Mooring point for a 3.3 t workboat, one on each side deck at the bow; 20 a year.

The line is 12 mm rope. Allow 1.5 kN in any horizontal direction, from a 20 m/s wind on the boat's side. The driver must be able to belay it with gloves on, and also to pass a line through and tie it.

It stands on a 5 mm aluminium deck, right at the front edge, with a bulkhead just ahead. Its centre is 835 from the boat's centreline. A lifting lug rises 100 mm further outboard, so leave a hand's room there. It will be wet, trodden on and never maintained.

With only 20 a year, a cast cleat would need a pattern for something that can be cut flat. This one is a single profile, laser-cut from 15 mm 5052-H32 and welded upright to the deck, so nothing can loosen.

The horns are 90 mm across and 14 deep, and stand out 27 mm each side of the 36 mm neck. The top is 62 above the deck. The outboard horn ends 55 mm from the lifting lug.

A notch divides the foot into two legs, each 18 wide, and a 12 mm line passes between them. The hardest pull is along the boat, across the plate's thickness. Of the legs' 2 × 18 × 15² / 6 = 1,350 mm³, their rounded edges take 100. With 1.5 kN at 40 mm height, the 1,250 mm³ left at the deck see 48 MPa. That is low enough for metal softened by the weld, for even fully softened 5052 yields only at 65 MPa.

The laser leaves the plate's edges square. A loaded line would bend over them and chafe, and they could cut a hand or foot. So after cutting, all edges, the notch's too, are rounded to 3 mm right down to the deck, for a line tied through the notch bears on a leg only 8 mm up. Only the edges of the foot's underside stay square, for the weld.

The model, in CadQuery:

```python
"""Cleat, drawn lying flat: x runs across the boat from the cleat's centre, y up from the deck, z through the plate's thickness."""

import cadquery as cq

PAD = 15

cleat = (
    cq.Workplane("XY")
    .polyline([(-34, 0), (-16, 0), (0, 36), (16, 0), (34, 0), (16, 40), (45, 48), (45, 62), (-45, 62), (-45, 48), (-16, 40)])
    .close()
    .extrude(PAD)
)
cleat = cleat.edges("|Z").filter(lambda edge: edge.Center().y > 38).fillet(5)
cleat = cleat.edges(cq.selectors.NearestToPointSelector((0, 36, PAD / 2))).fillet(4)

rims = cleat.faces("|Z").edges()
cleat = rims.filter(lambda edge: edge.Center().y > 1).fillet(3)  # spares line and hands; the foot's underside stays square for the weld

result = cleat
```
